In a sweeper, a brush roller of 149 mm diameter turns at 900 rpm and throws litter over its own top; this part guides the litter round the front and over the roller into a mouth at the rear. With the roller's axis as datum, two steel cheeks stand 324 mm apart, and a removable rear wall has its front face 85 mm behind the axis, leaning 6° forward. Measured along that wall, the mouth spans 71 to 121 mm above the axis, and two M5 screws hold the wall at 135 mm, 152 mm off centre. A rubber skirt hangs in front on four M4 screws, 33 mm below the axis at ±45 and ±135 mm. An actuator may pull up on the roof with 400 N. Grit wears everything here; 500 a year.

Litter should meet no step between floor and mouth, so the hood is one sheet: 2 mm DC01, laser-cut, rolled and bent, then welded between the cheeks. Its front hangs straight down to 40 mm below the axis and carries holes for the skirt's four M4 clinch nuts.

From there it curves round the roller at an inside radius of 82 mm. That leaves 7.5 mm beyond the bristles, so litter is carried along and doesn't fall back. The roof then rises at 28° and reaches the rear wall just above the mouth, so the stream has no ledge to hit. There the sheet turns up into a flange against the wall, with holes for two M5 clinch nuts. The cheeks hold both ends of the roof, which spreads the actuator's pull into them.

CAD program (FreeCAD, mm):

```python
"""Roller hood, in its place in the robot: x runs aft, y to the right and z up from the floor.

The roller's axis lies at x = 12, z = 80. Hood, cheeks and rear wall form the roller deck, which swings about PIVOT.
"""

import math
import FreeCAD as App
import Part
from FreeCAD import Vector

SIDES = (-1, 1)
CLINCH = {4: (5.4, 7.9, 2), 5: (6.4, 8.7, 2), 6: (8.7, 11, 4)}  # hole, body and height of self-clinching nuts
NUT_HOLE = {d: sizes[0] for d, sizes in CLINCH.items()}
SHEET = 2
PIVOT = (-105, 122)
ROLLER = (12, 80)
DECK_Y = 162
DECK_LEAN = 6  # the deck stands raised; its wall is upright and its foot level when it is lowered so far
BACK_OUT = 199
BACK_TOP = 91
BACK_SCREWS = [(side * 152, 81) for side in SIDES]
HOOD_R, HOOD_RISE, HOOD_FOOT = 82, 28, 40
STRIP_W = 14
CROSS_SCREW_Y = (-135, -45, 45, 135)


def polar(radius, degrees, centre=(0, 0)):
    return centre[0] + radius * math.cos(math.radians(degrees)), centre[1] + radius * math.sin(math.radians(degrees))


def drill(spots, direction, d):
    """Cutters for holes through the sheet, given by their centres in the middle of its thickness."""
    return [Part.makeCylinder(d / 2, 2 * SHEET, spot - direction * SHEET, direction) for spot in spots]


FRONT_ROW = HOOD_FOOT + STRIP_W / 2


def leaned(out, up):
    """A point of the roller deck, given from its pivot: square to its wall, and along it."""
    return polar(up, 90 + DECK_LEAN, polar(out, DECK_LEAN, PIVOT))


r, flange = HOOD_R + SHEET / 2, BACK_OUT - 1.5 * SHEET
crown = polar(r, 90 + HOOD_RISE, ROLLER)
u, w = polar(1, DECK_LEAN)
turn = 90 + DECK_LEAN - HOOD_RISE
crown_out = (crown[0] - PIVOT[0]) * u + (crown[1] - PIVOT[1]) * w
run = (flange - crown_out) / math.cos(math.radians(HOOD_RISE - DECK_LEAN))
corner = polar(run, HOOD_RISE, crown)

# the rear bend's inside radius is one thickness
bend_r = 1.5 * SHEET
bend_mid = DECK_LEAN - turn / 2
bend = polar(bend_r / math.cos(math.radians(turn / 2)), bend_mid + 180, corner)


def skin(offset):
    """One side of the sheet's section, from foot to top; a positive offset lies away from the roller."""
    hood_r, rear_r = r + offset, bend_r - offset
    points = [
        (ROLLER[0] - hood_r, HOOD_FOOT),
        polar(hood_r, 180, ROLLER),
        polar(hood_r, 135 + HOOD_RISE / 2, ROLLER),
        polar(hood_r, 90 + HOOD_RISE, ROLLER),
        polar(rear_r, HOOD_RISE - 90, bend),
        polar(rear_r, bend_mid, bend),
        polar(rear_r, DECK_LEAN, bend),
        leaned(flange - offset, BACK_TOP),
    ]
    p = [Vector(x, -DECK_Y, z) for x, z in points]
    edges = [
        Part.LineSegment(p[0], p[1]).toShape(),
        Part.Arc(p[1], p[2], p[3]).toShape(),
        Part.LineSegment(p[3], p[4]).toShape(),
        Part.Arc(p[4], p[5], p[6]).toShape(),
        Part.LineSegment(p[6], p[7]).toShape(),
    ]
    return edges, p[0], p[7]


upper, upper_foot, upper_top = skin(SHEET / 2)
lower, lower_foot, lower_top = skin(-SHEET / 2)
ends = [
    Part.LineSegment(upper_top, lower_top).toShape(),
    Part.LineSegment(lower_foot, upper_foot).toShape(),
]
section = Part.Wire(Part.sortEdges(upper + lower + ends)[0])
hood = Part.Face(section).extrude(Vector(0, 2 * DECK_Y, 0))

cross_spots = [Vector(ROLLER[0] - r, y, FRONT_ROW) for y in CROSS_SCREW_Y]
back_spots = []
for y, up in BACK_SCREWS:
    x, z = leaned(flange, up)
    back_spots.append(Vector(x, y, z))
holes = drill(cross_spots, Vector(1, 0, 0), NUT_HOLE[4]) + drill(back_spots, Vector(u, 0, w), NUT_HOLE[5])

result = hood.cut(Part.makeCompound(holes))
Part.show(result)
```
